On the front of a swinging iron cradle, a spur gear 70.5 mm across sticks out of its opening and needs a closed, greased room. Take the tilt axis and a step in the cradle as datum. The gear's centre is 56.25 mm in front of the axis, and its teeth lie 4.5 to 14.5 mm from the step. The flat seat is 77.5 mm in front of the axis and runs from the step to 30 mm, across the cradle and the flange beside it. The gear's opening in the seat runs from 3 to 21 mm from the step and reaches 30 mm above and below the axis. The flange's part of the seat reaches 44 mm above and below the axis. Two M4 threads in the seat lie 14 mm from the step, 39 mm above and below the axis. Fixed parts begin 110 mm from the axis and 31 mm from the step. Coolant and chips strike the outside; there is no other load. The yearly need is 300.

The gear reaches 91.5 mm from the axis, 14 mm beyond the seat, and fixed parts start at 110 mm. That leaves room for a thick, plain block, so I mill it from iron bar and paint it. A piece about 30 × 88 × 28 mm doesn't need a pattern.

The outside is an arc of 106 mm radius about the tilt axis, which keeps 4 mm from the fixed parts at every angle. The pocket is 15.5 mm wide, 62 mm high and 16.5 mm deep. It clears the tooth tips by 2.5 mm and the gear's sides by at least 2 mm. Its 3.5 mm corners suit a small end mill.

Two M4 screws hold it, above and below the pocket. Their heads sit in counterbores with 14 mm of iron below them, inside the swung arc. The block ends 0.2 mm short of the cradle's step, so it seats on its flat face only. That face is bare iron and crosses the joint between cradle and flange, so coolant could creep into the grease if the cover went on dry. I therefore have a 1 mm bead of liquid gasket laid on the seat all round the opening, inside the two screws, just before the cover is screwed on. The bead is thin because cover and seat share a strip only 2.3 mm wide beside the step. At the other end it lies on the flange, past the edge of the opening.

The part in CadQuery (millimetres):

```python
"""Gear cover. X runs along the tilt axis, with the cradle's step at x = 73; the front is -Y and Z points up."""

import math

import cadquery as cq

CLEARANCE = 4.5
COUNTERBORE = 7.5

STEP_X = 73
STEP_Y = -77.5
LUG_R, LUG_Z, LUG_GRIP, LUG_POCKET, LUG_POCKET_R = 106, 44, 14, ((75.5, 91), (-31, 31), -94), 3.5
LUG_SCREWS = [(87, z) for z in (-39, 39)]
TRUNNION_X = 103

# Where the round front meets the flat ends
corner_y = -math.sqrt(LUG_R**2 - LUG_Z**2)

part = (
    cq.Workplane("YZ", origin=(STEP_X + 0.2, 0, 0))
    .moveTo(STEP_Y, -LUG_Z)
    .lineTo(corner_y, -LUG_Z)
    .threePointArc((-LUG_R, 0), (corner_y, LUG_Z))
    .lineTo(STEP_Y, LUG_Z)
    .close()
    .extrude(TRUNNION_X - STEP_X - 0.2)
)

# The seat is closed round the gear's opening with a bead of liquid gasket, which isn't drawn
(x0, x1), (z0, z1), pocket_y = LUG_POCKET
pocket = (
    cq.Workplane("XZ", origin=(0, STEP_Y, 0))
    .center((x0 + x1) / 2, (z0 + z1) / 2)
    .rect(x1 - x0, z1 - z0)
    .extrude(STEP_Y - pocket_y)
    .edges("|Y")
    .fillet(LUG_POCKET_R)
)
part = part.cut(pocket)

# Screw holes, counterbored from the round front down to the grip
result = (
    part.copyWorkplane(cq.Workplane("XZ", origin=(0, -LUG_R, 0)))
    .pushPoints(LUG_SCREWS)
    .cboreHole(CLEARANCE, COUNTERBORE, LUG_R + STEP_Y - LUG_GRIP)
)
```
